Six of these hang a drone's battery deck from its main frame, one at each side of a hexagon, which makes 720 a year. From the craft's vertical axis and the top of the deck ring, the ring's flat side ends 131.5 mm out, and the frame plate above starts 133 mm out with its underside 57 mm up, so neither plate lies over the other; beside the lower end of two of the six, the battery deck leaves a gap 40 mm wide. Together they carry 7.6 kg of batteries and a 7 kg camera through a 3 g landing, about 72 N each.

The two plates miss each other by 1.5 mm in plan, so a straight angle can't reach both. A Z does: its foot turns inward over the deck ring, and its top flange turns outward under the frame plate.

I cut it from 1.5 mm 5052, which folds well, and bend it twice on the brake at 1.5 mm inside radius. It is 36 mm wide, to pass the gap in the deck. Each flange is 16 mm long and takes two rivets, 22 mm apart, with their centres 9.5 mm from the web.

That offset bends the sheet with 72 N × 10.25 mm = 0.74 N m. Two windows lighten the web and leave 14 mm of its width. Even if the whole moment reached them, the stress would be 141 MPa, against a yield of about 190.

CAD program (OpenSCAD, mm):

```openscad
// Wall brace. z = 0 is the top of the deck ring; x points outward, and x = 0 lies 130 mm from the craft's vertical axis.

$fn = 96;
eps = 0.01;

SHEET = 1.5;
BEND_R = 1.5;
RING_H = 20;  // from the plane of the rotor arms' axes down to the top of the frame plate
BRACE_W = 36;
BRACE_RIVET_Y = 11;
FLANGE = 16;
RIVET_OUT = 9.5;
DECK_RING_H = -80;  // underside of the deck ring, from the same plane
RIVET_HOLE = 3.3;
DECK_H = DECK_RING_H + SHEET;

// Points along an arc about c, from angle a to angle b.
function arc(c, r, a, b, steps = $fn / 4) =
    [for (i = [0:steps]) let (t = a + (b - a) * i / steps) c + r * [cos(t), sin(t)]];

// A web on x = 0 to SHEET, with its foot toward -x and its top flange toward +x.
module z_section(height) {
    big = BEND_R + SHEET;
    foot_bend = [-BEND_R, big];
    top_bend = [big, height - big];
    polygon(concat(
        [[-FLANGE, 0]],
        arc(foot_bend, big, -90, 0),
        arc(top_bend, BEND_R, 180, 90),
        [[SHEET + FLANGE, height - SHEET], [SHEET + FLANGE, height]],
        arc(top_bend, big, 90, 180),
        arc(foot_bend, BEND_R, 0, -90),
        [[-FLANGE, SHEET]]
    ));
}

module rounded_rectangle(w, h, r) {
    offset(r = r)
        square([w - 2 * r, h - 2 * r], center = true);
}

BRACE_H = -RING_H - SHEET - DECK_H;
BRACE_WINDOWS = [for (z = [-11, 11]) [0, BRACE_H / 2 + z, 22, 17]];  // y, z, width, height
BRACE_WINDOW_R = 4;

module brace() {
    difference() {
        rotate([90, 0, 0])
            linear_extrude(BRACE_W, center = true)
                z_section(BRACE_H);

        for (win = BRACE_WINDOWS)
            translate([-eps, win[0], win[1]])
                rotate([90, 0, 90])
                    linear_extrude(SHEET + 2 * eps)
                        rounded_rectangle(win[2], win[3], BRACE_WINDOW_R);

        for (x = [-RIVET_OUT, SHEET + RIVET_OUT], y = [-BRACE_RIVET_Y, BRACE_RIVET_Y])
            translate([x, y, -eps])
                cylinder(d = RIVET_HOLE, h = BRACE_H + 2 * eps);
    }
}

brace();
```
